Each print head of a screen printing press sits on an arm that swings from level up to 43 degrees. Distances are from the pivot, along the arm.

- A 12.7 mm axle passes crosswise through the arm at 0 and is welded in. It lies 18 mm above a flat disc. The bearings leave 55 mm between them.
- Raised, the arm's heel must lie parallel to the disc and 10.7 mm above it, where a closing plate and a buffer fit.
- The head is held by two M6 screws at 257 and 317 mm, in solid tapped pillars 12.7 mm in diameter, welded in flush.
- Guide rollers can be set for a width of 46 to 57 mm.
- Lowered, it rests at 165 mm. Bending there reaches 40 Nm, with 1,500 N of end thrust from springs.
- Space beyond 333 mm belongs to an adjuster.
- Springs lift it, so weight counts. 2,000 a year.

Light, stiff and easy to weld means thin rectangular tube: S235, 50.8 x 28.6 x 1.6 mm. The width suits the rollers and leaves about 2 mm on each side for the axle's welds. Bending of 40 Nm gives 17 MPa and the thrust adds 6, so a thicker wall would only load the springs.

The heel is sawn at 43 degrees to the arm's axis, which makes it parallel to the disc when raised. The cut crosses the centre line 10.8 mm behind the pivot. It leaves only 0.9 mm of side wall beside the axle's hole, so the welds of the axle and the closing plate have to make good that corner.

A 1.6 mm wall holds fewer than two M6 threads, hence the pillars. Their holes, like the axle's, are 12.8 mm and go right through. The outer end stops at 329 mm. The tube is powder coated after welding.

The model, in CadQuery:

```python
"""Arm."""

from math import cos, radians, sin
import cadquery as cq

INCH = 25.4
PILLOW_H = 18
LIFT = 43
ARM_L, ARM_W, ARM_H, ARM_WALL, ARM_R = 329, 2 * INCH, 1.125 * INCH, 1.6, 2.5
CAP_T = 2.66
PAD_T = 8
HEEL_X = -(PILLOW_H - PAD_T - CAP_T) / sin(radians(LIFT))
AXLE_HOLE = 12.8
HEAD_X = 253
BASE_SCREWS = (4, 64)


def tube(w, h, wall, r, start, end):
    """Rectangular tube along x."""
    plane = cq.Workplane("YZ", origin=(start, 0, 0))
    outer = plane.rect(w, h).extrude(end - start).edges("|X").fillet(r)
    inner = (
        plane.rect(w - 2 * wall, h - 2 * wall)
        .extrude(end - start)
        .edges("|X")
        .fillet(r - wall)
    )
    return outer.cut(inner)


heel = (
    cq.Workplane(
        cq.Plane(
            origin=(HEEL_X, 0, 0),
            xDir=(0, 1, 0),
            normal=(-sin(radians(LIFT)), 0, -cos(radians(LIFT))),
        )
    )
    .rect(2 * ARM_W, 2 * ARM_W)
    .extrude(ARM_W)
)
axle = cq.Workplane("XZ").circle(AXLE_HOLE / 2).extrude(ARM_W, both=True)
screws = (
    cq.Workplane("XY")
    .pushPoints([(HEAD_X + x, 0) for x in BASE_SCREWS])
    .circle(AXLE_HOLE / 2)
    .extrude(ARM_H, both=True)
)

result = (
    tube(ARM_W, ARM_H, ARM_WALL, ARM_R, -ARM_W, ARM_L)
    .cut(heel)
    .cut(axle)
    .cut(screws)
)
```
